Background: the lower link of an implement linkage swings on a fixed steel pin. This part is the bearing between the link's boss and that pin, and should be replaceable when worn.

- Pin: 19.8 mm diameter.
- Boss: bore 25 mm, 68 mm long, held between two cheeks with 1 mm to spare on each side.
- A grease nipple enters the boss radially, 21 mm from its middle.
- Load: up to 9 kN across the pin.
- Motion: slow swings through about 80 degrees, many times a day.
- Mud and water reach the joint; it is greased by hand.
- 100 pieces a year.

Slow swings under load in mud suit greased bronze. The bush is turned from phosphor bronze bar, 20 mm inside and 60 mm long. At 9 kN, with the load right on the grease groove, which takes 3 × 46 mm of the surface, the pressure is 9,000 / (20 × 60 − 3 × 46) = 8.5 MPa, which is low for bronze.

Its outside is 25.06 mm, a press fit in the 25 mm boss, so it stays put while the pin turns in it and can be pressed out when worn. Pressing closes the bore by 0.06 mm at most, and at least 0.14 mm of play is left round the pin.

The bush is 8 mm shorter than the boss. It sits 4 mm inside each end, so the steel boss takes any side rubbing against the cheeks, and the recesses hold a collar of grease against mud.

A 4 mm cross hole, 21 mm from the middle, meets the nipple. It lies 9 mm from one end of the bush and 51 mm from the other: from a plain bore grease leaves by the short way, and the far end runs dry and open to mud. So a grease groove, 3 mm wide and 1 mm deep, runs along the bore from the hole to 5 mm short of the far end. Under it 1.5 mm of the 2.5 mm wall is left. The edges at both ends are broken by 0.5 mm so that the bush starts straight in the press.

CAD program (CadQuery, mm):

```python
"""Link bush."""

import cadquery as cq

LINK_BUSH_D = 25
LINK_BUSH_W = 60
PIN_D = 20
LINK_PRESS = 0.06
GREASE_HOLE = 4
BOSS_NIPPLE = 21
GROOVE_W = 3
GROOVE_DEPTH = 1
GROOVE_LAND = 5  # plain bore between the groove and the far end
EDGE = 0.5

# A ring with its four edges broken
bush = (
    cq.Workplane("XY")
    .circle((LINK_BUSH_D + LINK_PRESS) / 2)
    .circle(PIN_D / 2)
    .extrude(LINK_BUSH_W / 2, both=True)
    .edges("%CIRCLE")
    .chamfer(EDGE)
)

grease_hole = (
    cq.Workplane("YZ")
    .center(0, BOSS_NIPPLE)
    .circle(GREASE_HOLE / 2)
    .extrude(-LINK_BUSH_D)
)

# Grease groove from the hole toward the far end
start, floor = GROOVE_LAND - LINK_BUSH_W / 2, -PIN_D / 2 - GROOVE_DEPTH
groove = cq.Workplane("XY", origin=(floor, 0, start)).box(
    -floor, GROOVE_W, BOSS_NIPPLE - start, centered=(False, True, False)
)

result = bush.cut(grease_hole).cut(groove)
```
